- Anchors the screw that sets a conveyor's belt tension, one on each side plate.
- Datum: outer face of the 2.5 mm side plate, midway between its two M4 nuts, which are 22 mm apart vertically.
- Tension screw: M5, horizontal, 8.5 mm out from the plate. It turns in this part and threads through the idler's shaft.
- Shaft: 12 mm in diameter, its axis 33 mm away when the belt is tight and 21 mm when slackened to change it.
- A nut fixed on the screw, 6.2 mm long, bears on the face toward the shaft and passes the belt's pull, 220 N.
- Must not creep, or the belt runs off.
- 2,000 a year.

A small steel block is stiff and doesn't creep. I saw it from bright S235 flat, so milling is left with the top, the chamfers and the holes.

The slackened shaft sets the length along the screw: 21 mm less 6 mm of shaft and 6.2 mm of nut leaves 8.8 mm from the centre. I take 8 mm, so the block is 16 mm long.

It is 36 mm high to hold both M4 screws, and stands 17.5 mm out from the plate. Their heads are sunk 6 mm. The 5.3 mm cross hole for the tension screw runs between them.

The pull acts 8.5 mm above the plate and tries to tip the block over its edge, 8 mm from the screws: 220 x 8.5/8 = 234 N, or 117 N for each M4, far below its clamping force.

The model, in OpenSCAD:

```openscad
// Tension block. Z = 0 lies on the web; X is along the tension screw.

$fn = 96;

THICK = 2.5;
CLEAR_4 = 4.5; // ISO 273
WEB_X = 150;
WEB_OUT = WEB_X + THICK;
TENSION_X = 161;
TENSION_W = 17.5;
TENSION_L = 16;
TENSION_H = 36;
TENSION_SCREW_PITCH = 22;
BOTH = [1, -1];
TENSION_SINK = 6;
CHAMFER = 1;
eps = 0.01;

module body() {
    rotate([90, 0, 90])
        linear_extrude(TENSION_L, center = true)
            polygon([
                [-TENSION_H / 2, 0],
                [TENSION_H / 2, 0],
                [TENSION_H / 2, TENSION_W - CHAMFER],
                [TENSION_H / 2 - CHAMFER, TENSION_W],
                [-TENSION_H / 2 + CHAMFER, TENSION_W],
                [-TENSION_H / 2, TENSION_W - CHAMFER]
            ]);
}

module counterbore_hole() {
    translate([0, 0, -eps])
        cylinder(h = TENSION_W + 2 * eps, r = CLEAR_4 / 2);
    translate([0, 0, TENSION_W - TENSION_SINK])
        cylinder(h = TENSION_SINK + eps, r = 4);
}

difference() {
    body();
    translate([0, 0, TENSION_X - WEB_OUT])
        rotate([90, 0, 90])
            cylinder(h = TENSION_L + 2 * eps, r = 5.3 / 2, center = true);
    for (side = BOTH)
        translate([0, side * TENSION_SCREW_PITCH / 2, 0])
            counterbore_hole();
}
```
